- Air under this piston lifts a valve's plunger by 2.5 mm against disc springs. When air is lost, the springs drive it back down.
- Heights are from the cylinder floor, z = 0, with the valve shut.
- Cylinder: 72 mm bore, straight up to z = 8. The piston must never touch the floor, since the valve seat is the lower stop.
- Plunger: 11.92 mm, top face at z = 4.5, with its own O-ring at z = 1.5 to 3.5 to seal into the piston. An M5 screw from above clamps spring guide and piston to it.
- Spring guide: 33 mm flange with a central recess, 10 mm wide and 2 mm deep, to be kept on the axis.
- Lid: underside at z = 9.2, outside a 35.2 mm bore. It catches the piston 0.2 mm beyond full stroke if the normal stop gives.
- Springs press with 1.3 kN shut and 1.8 kN open. Air is 8 bar, at most 12.
- 10,000 strokes, up to 120 °C.
- One per valve, 300 valves yearly.

With the plunger's 12 mm taken off, a 72 mm bore leaves 3,958 mm². At 8 bar that is 3.17 kN, or 1.76 times the open spring force.

The disc is 6 mm thick and 71.8 mm across. It sits from z = 0.5 to 6.5: clear of the floor below, and 0.2 mm short of the lid at full stroke. The rim groove is 3.3 mm wide with 1.35 mm of metal on each side. Its 68 mm floor squeezes a 2.5 mm cord by 0.5 mm, or 20%.

Underneath, a 12 mm socket 4 mm deep centres the piston on the plunger and covers the plunger's O-ring, so air can't escape past the screw. A 0.6 mm chamfer leads the ring in. On top, a 9.85 mm hub, 1.5 mm high, centres the spring guide without reaching the bottom of its recess.

The piston lands with the stem on the valve seat, so low mass helps: about 63 g in 7075 against 175 g in steel. It is turned, then anodised for the sliding rim. Bending at 12 bar is to be proof-tested.

The model, in build123d:

```python
"""Piston. Here z = 0 is its underside, 0.5 mm above the cylinder floor when the valve is shut."""

import math
from build123d import *

EDGE = 0.3  # broken edges
PLUNGER_D = 12
PISTON_D = 71.8
PISTON_T = 6
PISTON_SOCKET = 4
HUB_D = 10
HUB_H = 1.5
HUB_PLAY = 0.15
SEAL_BORE = 68
SEAL_GROOVE = 3.3
SCREW_CLEAR = 5.5


def outline(*corners, bore=False):
    """(diameter, z) points of a turned outside or bore, from below; a third number chamfers that corner."""
    face = 2 if bore else -2
    path = [(corners[0][0] + face, corners[0][1]), *corners, (corners[-1][0] + face, corners[-1][1])]
    points = []
    for before, (d, z, *size), after in zip(path, corners, path[2:]):
        for other in (before, after) if size else ():
            share = size[0] / math.hypot((other[0] - d) / 2, other[1] - z)
            points.append((d + (other[0] - d) * share, z + (other[1] - z) * share))
        points += [] if size else [(d, z)]
    return points


def section(points):
    """The half section between an outline and its axis."""
    with BuildSketch(Plane.XZ) as half:
        Polygon(*dict.fromkeys([(0, points[0][1]), *[(d / 2, z) for d, z in points], (0, points[-1][1])]), align=None)
    return half.sketch


def band(d0, d1, z, width):
    """The section of a groove or ring."""
    with BuildSketch(Plane.XZ) as ring:
        with Locations((min(d0, d1) / 2, z)):
            Rectangle(abs(d1 - d0) / 2, width, align=Align.MIN)
    return ring.sketch


PISTON_OUT = outline((PISTON_D, 0, EDGE), (PISTON_D, PISTON_T, EDGE), (HUB_D - HUB_PLAY, PISTON_T), (HUB_D - HUB_PLAY, PISTON_T + HUB_H, EDGE))
PISTON_IN = outline((PLUNGER_D, 0, 0.6), (PLUNGER_D, PISTON_SOCKET), (SCREW_CLEAR, PISTON_SOCKET), (SCREW_CLEAR, PISTON_T + HUB_H), bore=True)
PISTON_GROOVE = (SEAL_BORE, PISTON_D, (PISTON_T - SEAL_GROOVE) / 2, SEAL_GROOVE)


def make_sleeve(outside, inside, *grooves):
    with BuildPart() as sleeve:
        revolve(section(outside), Axis.Z)
        for cut in (section(inside), *(band(*groove) for groove in grooves)):
            revolve(cut, Axis.Z, mode=Mode.SUBTRACT)
    return sleeve.part


result = make_sleeve(PISTON_OUT, PISTON_IN, PISTON_GROOVE)
```
